At the tip of a palletizing robot, where each kilogram costs payload, this housing hangs on the forearm's end, is kept level by a rod, and holds the drive that turns the gripper; 300 a year. From the pivot's middle (ahead, left, up, mm), it takes 85 mm bearings from 100 outward on both sides with 78 mm seals inside them, round a forearm end 154 wide over its collars and 58 in radius; a reducer below at (200, -50, -72), with 150 spigot and ten M8 on 170; its gear's 65 by 7 bearing at height -36 to -29; a motor above at (200, -152, -8), with 95 spigot and four M8 on 115; a rotary union above the reducer at (200, -50, -8), with two M5 on 66, and under it a 38 mm tube in a 50 by 7 seal; and the rod's 40 mm pin at (410, 235 up), gripped over 42 mm, rod face 109 left. Payload is 110 kg, doubled in acceleration, the rod pulls or pushes with 4.5 kN, and the drive twists with 750 N m.

Fork, gear case and rod lever in one piece save joints at the arm's tip. That shape needs cores, and 300 a year do not pay for a die, so it is sand-cast in A356 at about a third of iron's weight.

The gear case opens downward. The 150 mm pilot runs from the reducer's face up to the gear bearing, and the 65 mm seat follows in the same direction. Both are bored in one set-up, so the gear runs true to the reducer. On top, the pads for motor and centre lie at one height and are milled together.

The fork's lugs stand 160 mm apart, 3 mm clear of the forearm's end on each side. They are 118 mm across, round the 85 mm seats.

The lever to the rod's pin is a plate 34 mm thick with a triangular opening, so its metal lies along the edges, where the rod's force bends it. Wide feet join it to the gear case.

CAD program (FreeCAD, mm):

```python
"""Wrist housing."""

import math
import FreeCAD as App
import Part
from FreeCAD import Vector

X, Y, Z = Vector(1, 0, 0), Vector(0, 1, 0), Vector(0, 0, 1)
SIDES = (1, -1)
ARM_OFFSET = 50  # the links' middle plane, left of J1
FRONT_LEVER = (410, 235)
FLANGE_OUT = 200
DRAFT = math.tan(math.radians(1.2))
STOCK = 3  # left on cast faces that are machined
LEAD_IN = 0.8
PITCH = {5: 0.8, 6: 1, 8: 1.25}
CLAMP_HOLE = 6.6
MASTER_PIN = 8  # for a pin in the drum's side; at the drive's zero it points the same way as one in the tool flange, 96 mm below
INGATE = 15  # its height on each side of the parting


class WRIST_MOTOR:
    spigot = 95
    circle = 115
    screw = 8


class J4_REDUCER:
    flange = (6, 64)
    spigot = 150
    circle = 170
    screw = 8
    angles = range(-45, 240, 30)
    sun_top = 81


class J4_GEARS:
    module = 2
    pinion = 34
    wheel = 68
    recess = 3
    hub_from = 22
    bearing = (50, 65, 7)


class WRIST_PIVOT:
    bearing = (60, 85, 17)
    seal = (70, 78, 5)
    gap = 80
    face = 135
    seat = 100
    lug = 118
    circle = 99


class ROD_PIVOT:
    shank = 40
    width = 57
    gap = 3
    grip = 42
    head = 66
    circle = 53


CAGE_ROOM = 4  # behind a cup's back


class SEAL_LEAD:
    room = 7  # from the cage's room to a fork's seal


WRIST_TUBE_SEAL = (38, 50, 7)
FRONT_ROD_FACE = 172
WRIST_ROD_FACE = FRONT_ROD_FACE - ROD_PIVOT.width - 2 * ROD_PIVOT.gap


class WRIST:
    face = -72
    parting = -69
    deck = -22
    pad = -8
    drum = 206


def polar(radius, angle):
    return radius * math.cos(math.radians(angle)), radius * math.sin(math.radians(angle))


def across(axis, u, v, h):
    """The point (u, v) of a section at h along an axis: (x, y) along Z, (x, z) along Y, (y, z) along X."""
    return Vector(u, v, h) if axis.z else Vector(u, h, v) if axis.y else Vector(h, u, v)


def bolt_ring(centre, axis, d, angles):
    """Points on a circle; a number in place of the angles spreads that many, half a step off x."""
    angles = [(k + 0.5) * 360 / angles for k in range(angles)] if isinstance(angles, int) else angles
    return [Vector(*centre) + across(axis, *polar(d / 2, a), 0) for a in angles]


def spot(at, up):
    """The place of a round piece or feature: its z along up."""
    x = Y if abs(up.x) > 0.9 else X
    return App.Placement(Vector(*at), App.Rotation(x, up.cross(x), up, "ZXY"))


def rounded(corners):
    """Counter-clockwise corners (u, v, radius) as the circles that round them."""
    circles = []
    for before, (u, v, r), after in zip([corners[-1], *corners], corners, [*corners[1:], corners[0]]):
        a, b = (Vector(p[0] - u, p[1] - v, 0).normalize() for p in (before, after))
        centre = Vector(u, v, 0) + (a + b) * (r / b.cross(a).z)
        circles.append((centre.x, centre.y, r))
    return circles


def oblong(u0, u1, v0, v1, r):
    return rounded([(u0, v0, r), (u1, v0, r), (u1, v1, r), (u0, v1, r)])


def belt(circles, axis, h, grow=0):
    """The outline drawn counter-clockwise round circles (u, v, radius); a radius of 0 is a sharp corner."""
    circles = [(u, v, r + grow) for u, v, r in circles]

    def on(circle, angle):
        return across(axis, circle[0] + circle[2] * math.cos(angle), circle[1] + circle[2] * math.sin(angle), h)

    if len(circles) == 1:
        u, v, r = circles[0]
        centre = across(axis, u, v, h)
        return Part.Wire([Part.makeCircle(r, centre, axis).rotated(centre, axis, 200)])
    pairs = list(zip(circles, [*circles[1:], circles[0]]))
    normals = [math.atan2(b[1] - a[1], b[0] - a[0]) - math.acos((a[2] - b[2]) / math.dist(a[:2], b[:2])) for a, b in pairs]
    edges = []
    for (a, b), came, goes in zip(pairs, [normals[-1], *normals], normals):
        sweep = (goes - came) % math.tau
        if a[2]:
            edges.append(Part.Arc(on(a, came), on(a, came + sweep / 2), on(a, goes)).toShape())
        edges.append(Part.LineSegment(on(a, goes), on(b, goes)).toShape())
    return Part.Wire(edges)


def prism(circles, axis, start, end):
    return Part.Face(belt(circles, axis, start)).extrude(axis * (end - start))


def slab(circles, axis, start, end, parting, edges=(0, 0), draft=DRAFT):
    """A cast plate or boss from start to end, drafted away from the parting, with the edges of its two faces rounded."""
    widest = min(max(parting, start), end)
    if draft:
        solid = Part.makeLoft([belt(circles, axis, h, -draft * abs(h - widest)) for h in sorted({start, widest, end})], True, True)
    else:
        solid = prism(circles, axis, start, end)
    for h, radius in zip((start, end), edges):
        if radius:
            solid = solid.makeFillet(radius, [e for e in solid.Edges if abs(e.CenterOfMass.dot(axis) - h) < 1e-4])
    return solid


def spun(profile):
    """The solid revolved about z, from points (diameter, z)."""
    points = [Vector(d / 2, 0, z) for d, z in profile]
    return Part.Face(Part.makePolygon([*points, points[0]])).revolve(Vector(0, 0, 0), Z, 360)


def placed(cutter, at, up):
    return [cutter.transformed(spot(p, up).toMatrix()) for p in at]


def pocket(at, up, d, depth=STOCK, fit=False):
    """A round flat-bottomed cut whose floor lies at the point at; fit: a seat with a lead-in."""
    if fit:
        mouth = d + 2 * LEAD_IN
        cutter = spun([(0, 0), (d, 0), (d, depth - LEAD_IN), (mouth + 0.4, depth + 0.2), (0, depth + 0.2)])
    else:
        cutter = Part.makeCylinder(d / 2, depth + 1)
    return placed(cutter, [at], up)


def through(at, up, d, depth, over=0):
    """Through holes that start at each point of at; over: stock above them."""
    return placed(Part.makeCylinder(d / 2, depth + over + 1, Vector(0, 0, -depth - 0.5)), at, up)


def tapped(at, up, d, depth):
    """Blind holes that start at each point of at, with their thread to depth."""
    drill = d - PITCH[d]
    drilled = depth + 3 * PITCH[d]
    point = drill / 2 * math.tan(math.radians(20))
    return placed(spun([(0, -drilled - point), (drill, -drilled), (drill, -depth), (d, -depth), (d, 0.5), (0, 0.5)]), at, up)


def clamp_holes(at, up, depth):
    """Holes by which a casting is screwed to the mill's plate"""
    return through(at, up, CLAMP_HOLE, depth, over=2)


def master_hole(at, up, depth):
    drill = MASTER_PIN - 0.3
    point = drill / 2 * math.tan(math.radians(31))
    return placed(spun([(0, -depth - point), (drill, -depth), (MASTER_PIN, -depth), (MASTER_PIN, 0.5), (0, 0.5)]), [at], up)


def gate_flat(x, y, width):
    """The small flat where a casting's ingate, at the parting, is milled off"""
    ends = [(x + width / 2 + 5, y - 8, 10), (x - width / 2 - 5, y - 8, 10)]
    return [prism(ends, Z, WRIST.face, WRIST.parting + INGATE + 1)]


def rod_lug_cuts(at, toward):
    """A lug for a rod pin: at lies on the face toward the rod, and the pin's head sits in the other."""
    p, head = ROD_PIVOT, Vector(*at) - toward * ROD_PIVOT.grip
    return [
        pocket(at, toward, 104, STOCK + 2),  # lug face
        pocket(head, -toward, p.head + 2, 16),  # seat of the pin's head
        pocket(head - toward * 0.5, toward, p.shank, p.grip + 0.5, fit=True),  # pin bore
        tapped(bolt_ring(head, Y, p.circle, 4), -toward, 5, 14),  # pin screws
    ]


def motor_seat_cuts(motor, at, up, depth):
    return [
        pocket(Vector(*at) - up * depth, up, motor.spigot, depth, fit=True),  # motor pilot
        tapped(bolt_ring(at, up, motor.circle, 4), up, motor.screw, 2 * motor.screw + 1),  # motor screws
    ]


def fork_seal(pivot):
    """The floor of a fork's seal, off the middle plane."""
    return pivot.seat - CAGE_ROOM - SEAL_LEAD.room - pivot.seal[2]


def fork_cuts(pivot, x):
    """Bearing and seal seats in both lugs of a fork."""
    floor, inner = fork_seal(pivot), pivot.gap - 1
    return [cut for side in SIDES for cut in (
        pocket((x, side * pivot.face, 0), Y * side, pivot.lug + 6),  # lug face
        pocket((x, side * pivot.seat, 0), Y * side, pivot.bearing[1], pivot.face - pivot.seat, fit=True),  # bearing seat
        pocket((x, side * floor, 0), Y * side, pivot.seal[1], pivot.seat - floor, fit=True),  # seal seat
        pocket((x, side * inner, 0), Y * side, sum(pivot.seal[:2]) / 2, floor - inner),  # sleeve's way
        tapped(bolt_ring((x, side * pivot.face, 0), Y, pivot.circle, 6), Y * side, 5, 14),  # cap screws
    )]


J4_AXIS = (FLANGE_OUT, -ARM_OFFSET)
J4_MOTOR = (FLANGE_OUT, -ARM_OFFSET - J4_GEARS.module * (J4_GEARS.pinion + J4_GEARS.wheel) / 2)
J4_CARRIER = WRIST.face - J4_REDUCER.flange[1]
J4_GEAR_Z = J4_CARRIER + J4_REDUCER.sun_top - J4_GEARS.recess
J4_BEARING_Z = J4_GEAR_Z + J4_GEARS.hub_from
WRIST_GREASE = [(J4_AXIS[0] + 58 * side, J4_AXIS[1] + 15, WRIST.deck) for side in SIDES]  # inlet and vent; the outlet is in the flange
WRIST_CLIP = Vector(175, J4_MOTOR[1] - 56, -40)
WRIST_CUTS = [
    clamp_holes([(x, y, -48) for x, y in ((95, -5), (95, 20), (95, 45), (125, 45), (155, 54), (255, 52))], Z, 21),
    clamp_holes([(160, 100, 90), (255, 100, 150), (365, 100, 130), (322, 100, 40)], Y, 34),
    gate_flat(FLANGE_OUT, J4_MOTOR[1] - 58, 40),
    # reducer face
    pocket((*J4_AXIS, WRIST.face), -Z, 204),
    # reducer pilot and gear room
    pocket((*J4_AXIS, J4_BEARING_Z), -Z, J4_REDUCER.spigot, J4_BEARING_Z - WRIST.face, fit=True),
    # centre gear bearing
    pocket((*J4_AXIS, J4_BEARING_Z + J4_GEARS.bearing[2]), -Z, J4_GEARS.bearing[1], J4_GEARS.bearing[2], fit=True),
    # relief
    pocket((*J4_AXIS, J4_BEARING_Z + J4_GEARS.bearing[2] + 2), -Z, 61, 2),
    # reducer screws
    tapped(bolt_ring((*J4_AXIS, WRIST.face), Z, J4_REDUCER.circle, J4_REDUCER.angles), -Z, J4_REDUCER.screw, 18),
    # motor and centre pads
    [prism(oblong(FLANGE_OUT - 61, FLANGE_OUT + 61, -220, 0, 20), Z, WRIST.pad, WRIST.pad + STOCK + 1)],
    # tube seal
    pocket((*J4_AXIS, WRIST.pad - WRIST_TUBE_SEAL[2]), Z, *WRIST_TUBE_SEAL[1:], fit=True),
    master_hole((J4_AXIS[0] + WRIST.drum / 2, J4_AXIS[1], -50), X, 14),
    *motor_seat_cuts(WRIST_MOTOR, (*J4_MOTOR, WRIST.pad), Z, 8),
    # grease ways
    through(WRIST_GREASE, Z, 6, WRIST.deck - J4_BEARING_Z),
    # union screws
    tapped(bolt_ring((*J4_AXIS, WRIST.pad), Z, 66, (45, 225)), Z, 5, 12),
    # side of the motor pad
    [prism(oblong(J4_MOTOR[0] - 62, J4_MOTOR[0] + 62, WRIST_CLIP.z - 40, WRIST_CLIP.z + 40, 10), Y, WRIST_CLIP.y - STOCK - 1, WRIST_CLIP.y)],
    # clip screw
    tapped([WRIST_CLIP], -Y, 6, 14),
    *fork_cuts(WRIST_PIVOT, 0),
    *rod_lug_cuts((FRONT_LEVER[0], WRIST_ROD_FACE, FRONT_LEVER[1]), Y),
]


def wrist_body():
    low, p, (mx, my) = WRIST.parting, WRIST_PIVOT, J4_MOTOR
    body = slab([(100, -36, 26), (274, -38, 24), (*FRONT_LEVER, 43), (105, 48, 28)], Y, 66, 100, 0, (5, 5), draft=0)
    body = body.cut(prism(rounded([(168, 62, 14), (298, 50, 14), (356, 192, 14)]), Y, 60, 110))
    body = body.fuse(slab([(*FRONT_LEVER, 47)], Y, 63, WRIST_ROD_FACE + STOCK, 0, draft=0))
    body = body.fuse(slab([(0, 0, 55), (110, -50, 16), (274, -50, 16), (130, 20, 30)], Y, p.gap + 2, 130, 0, (6, 6), draft=0))
    body = body.cut(slab(rounded([(72, -46, 10), (222, -46, 10), (128, 32, 10), (72, 34, 10)]), Y, 104, 140, 0, (5, 0), draft=0))
    pieces = [slab([(0, 0, 55), (105, -50, 16), (150, -46, 20)], Y, -130, -p.gap - 2, 0, (6, 6), draft=0)]
    for side in SIDES:
        pieces.append(prism([(0, 0, p.lug / 2)], Y, *sorted((side * p.gap, side * (p.face + STOCK)))))
    pieces += [
        slab(rounded([(78, -122, 10), (200, -122, 10), (288, -30, 20), (288, 116, 10), (78, 96, 10)]), Z, low, -48, low, (0, 4)),
        slab([(*J4_AXIS, WRIST.drum / 2), (mx, my, 54)], Z, low, WRIST.deck, low, (0, 8)),
        slab([(*J4_AXIS, 98)], Z, WRIST.face - STOCK, low, low),
        slab(oblong(mx - 56, mx + 56, my - 58, my + 56, 16), Z, low, WRIST.pad + STOCK, low),
        slab([(*J4_AXIS, 42)], Z, -30, WRIST.pad + STOCK, low),
        prism(rounded([(-10, -52, 0), (72, -52, 0), (72, 48, 0)]), X, 268, 282),
    ]
    for piece in pieces:
        body = body.fuse(piece)
    return body.removeSplitter()


def wrist_room():
    """The hollow of the gear case, and the cast bores through the fork's lugs"""
    ceiling = J4_BEARING_Z - STOCK
    gears = spun([(0, -110), (142, -110), (144, WRIST.parting), (143, ceiling), (45, ceiling), (42, 20), (0, 20)])
    gears.translate(Vector(*J4_AXIS, 0))
    # turned so that the seam of its round wall opens into the gear room
    motor = slab([(*J4_MOTOR, 42)], Z, -62, 20, -100, (3, 0)).rotated(Vector(*J4_MOTOR, 0), Z, -120)
    bores = prism([(0, 0, WRIST_PIVOT.seal[1] / 2 - 4)], Y, -150, 150)
    return gears.fuse(motor).fuse(bores)


housing = wrist_body().cut(wrist_room())
for cutters in WRIST_CUTS:
    housing = housing.cut(cutters)

result = housing
Part.show(result)
```
